Two of an aircraft's four electric motors turn clockwise, seen from the front of the rotor. They drive this propeller directly.

- Diameter 229 mm, pitch 152 mm, two blades.
- Thrust 5.3 N in hover and 9.5 N at most; up to 10,000 rpm.
- Motor, measured from its flat front face: round collar 8 mm in diameter and 3.5 mm high, then an M6 stud to 13 mm, with a left-hand thread, so that the propeller's drag screws it tight. The bell behind the face is 28 mm across and slopes back to 4.3 mm behind it at the rim.
- A metal cap screws onto the stud. Its knurled shank, 8.5 mm in diameter and 5.5 mm long, is pressed into the propeller for good, so that users spin both on by the blades.
- Grass and grit, 0 to 40 °C.
- 6,000 a year, plus spares.

At 10,000 rpm a blade of about 4 g pulls on the hub with some 230 N, or 9 MPa at its root. Half the top thrust, acting near 80 mm radius, bends the root with about 340 N mm, or 26 MPa. Some 35 MPa in all suits glass-filled nylon, injection moulded as PA6-GF30, which also stays stiff. But in sharp corners at the hub the stress could reach twice that or more, and a crack there could throw a blade. So the blades run into the hub through a rounding of about 1.5 mm radius, all round each root. At 0.4 of the root's thickness, this radius raises the bending stress about 1.25 times and the pull 1.5 times, to some 46 MPa together, which is under half the strength of the moist nylon. The rounding ends on the hub's side in a shallow crease of 20° or so, where little stress flows.

Measured along the axis, the blades thin from 3.8 mm at the root to about 1 mm at the tip. Seen from the front they are widest, 23 mm, at 38 mm radius. Their edges are 0.85 mm along the axis, which leaves at least 0.7 mm square to the sloping blade, so that they fill in the mould and bear grit. Inside about 45 mm radius they run flatter than true pitch. At full pitch the trailing edge next to the hub would dip into the motor's bell.

The hub is 15.2 mm across and 10 mm high. Its lower bore, 8.1 mm, centres on the collar. The upper bore is 8.44 mm, 0.06 mm under the cap's shank, and keeps 3.4 mm of wall round the press fit.

The part in CadQuery (millimetres):

```python
"""Clockwise propeller."""

import math
import cadquery as cq

PROP_R, PROP_PITCH = 114.5, 152  # 9 x 6 inch
HUB_R, HUB_H = 7.6, 10
BLADE_ROWS = [(5, 4.6, -4.6, 3.8, 5), (12, 5, -5.5, 3.6, 4.9), (19, 6.5, -7.5, 3.1, 4.4), (28, 9, -10.5, 2.7, 3.7), (38, 10.5, -12.5, 2.4, 3.6), (52, 10.2, -12.5, 2.1, 3.6), (68, 9, -11, 1.8, 3.6), (84, 7.3, -8.8, 1.5, 3.6),
              (100, 5.2, -6.2, 1.25, 3.6), (110, 3.7, -4.4, 1.1, 3.6), (PROP_R, 2, -3.2, 1.05, 3.6)]
BLADE_EDGE, BLADE_SLOPE = 0.85, 0.54  # thickness of a blade's edges along the axis, and its steepest rise near the hub
BLADE_FILLET = 1.5  # radius all round a blade's root, against cracks
COLLAR_D, COLLAR_H = 8, 3.5  # the bell's round collar, which centres the hub
SHANK_D = 8.5
SHANK_PRESS = 0.06


def along(rows, t):
    """The sizes at t, on smooth curves through the rows that never overshoot them."""
    t = min(max(t, rows[0][0]), rows[-1][0])
    k = max(i for i in range(len(rows) - 1) if rows[i][0] <= t)
    h = rows[k + 1][0] - rows[k][0]
    s, sizes = (t - rows[k][0]) / h, []
    for c in range(1, len(rows[0])):
        before, here, after = ((rows[i + 1][c] - rows[i][c]) / (rows[i + 1][0] - rows[i][0]) for i in (max(k - 1, 0), k, min(k + 1, len(rows) - 2)))
        p, q = (2 * a * here / (a + here) if a * here > 0 else 0 for a in (before, after))
        sizes.append((1 + 2 * s) * (1 - s) ** 2 * rows[k][c] + s * (1 - s) ** 2 * h * p + s * s * (3 - 2 * s) * rows[k + 1][c] + s * s * (s - 1) * h * q)
    return sizes


def steps(first, last, count):
    return [first + (last - first) * k / count for k in range(count + 1)]


def spline(points):
    return cq.Edge.makeSpline([cq.Vector(*p) for p in points], parameters=[float(k) for k in range(len(points))])


def naca(c):
    """Thickness of a NACA four-digit aerofoil at the share c of its chord; 1 at its thickest."""
    return max(2.969 * math.sqrt(c) - 1.26 * c - 3.516 * c**2 + 2.843 * c**3 - 1.036 * c**4, 0) if 0 < c < 1 else 0


def blade_line(radius, count=8):
    """Points (y, z, thickness) along the camber line of a blade that turns anticlockwise."""
    front, rear, thick, axis = along(BLADE_ROWS, radius)
    rise = min(PROP_PITCH / (2 * math.pi * radius), BLADE_SLOPE) * min(radius / 25, 1) ** 0.5
    shares = [0.3 * s + 0.7 * s * s for s in steps(0, 1, count)]
    return [(y := front + (rear - front) * c, axis + rise * y + 0.16 * (front - rear) * c * (1 - c) * min(radius / 30, 1), BLADE_EDGE + (thick - BLADE_EDGE) * naca(c)) for c in shares]


def blade_stations():
    """(radius, growth, bend) of a blade's sections. At the root they bend round the hub's axis, and grow along the fillet's arc."""
    foot = HUB_R - 0.15  # the arc dips into the hub, so that the two cut each other cleanly
    arc = [(foot + BLADE_FILLET * (1 - math.sin(a)), BLADE_FILLET * (1 - math.cos(a)), 1) for a in map(math.radians, steps(80, 0, 5))]
    inside = [(1, 1.05 * BLADE_FILLET, 0), (foot - 0.37, 1.05 * BLADE_FILLET, 1), (foot - 0.11, 0.98 * BLADE_FILLET, 1)]  # hidden in the hub
    return inside + arc + [(HUB_R + 2.4, 0, 1)] + [(radius, 0, 0) for radius in steps(BLADE_ROWS[0][0], PROP_R, 31)[2:]]


def blade_loft():
    sections = []
    for radius, growth, bend in blade_stations():
        line = [(y * (1 + growth / 9), z, thick / 2 + growth) for y, z, thick in blade_line(radius)]  # the edges meet the hub at a blunter angle, and need less
        upper, lower = ([cq.Vector(math.sqrt(radius**2 - bend * y**2), y, z + way * half) for y, z, half in line] for way in (1, -1))
        sections.append(cq.Wire.assembleEdges([
            spline([p.toTuple() for p in upper]),
            cq.Edge.makeLine(upper[-1], lower[-1]),
            spline([p.toTuple() for p in lower[::-1]]),
            cq.Edge.makeLine(lower[0], upper[0]),
        ]))
    return cq.Solid.makeLoft(sections)


def make_anticlockwise_propeller():
    hub = (
        cq.Workplane("YZ")
        .polyline([(0, 0), (HUB_R - 0.1, 0), (HUB_R, HUB_H / 2), (HUB_R - 0.1, HUB_H), (0, HUB_H)])
        .close()
        .revolve(360, (0, 0, 0), (0, 1, 0))
    )
    blade = cq.Workplane(obj=blade_loft())
    pilot, seat, step = COLLAR_D / 2 + 0.05, (SHANK_D - SHANK_PRESS) / 2, COLLAR_H + 0.4
    bore = (
        cq.Workplane("YZ")
        .polyline([(0, 0), (pilot + 0.3, 0), (pilot, 0.3), (pilot, step), (seat, step), (seat, HUB_H - 0.3), (seat + 0.3, HUB_H), (0, HUB_H)])
        .close()
        .revolve(360, (0, 0, 0), (0, 1, 0))
    )
    return hub.union(blade).union(blade.rotate((0, 0, 0), (0, 0, 1), 180)).cut(bore)


result = make_anticlockwise_propeller().mirror("XZ")
```
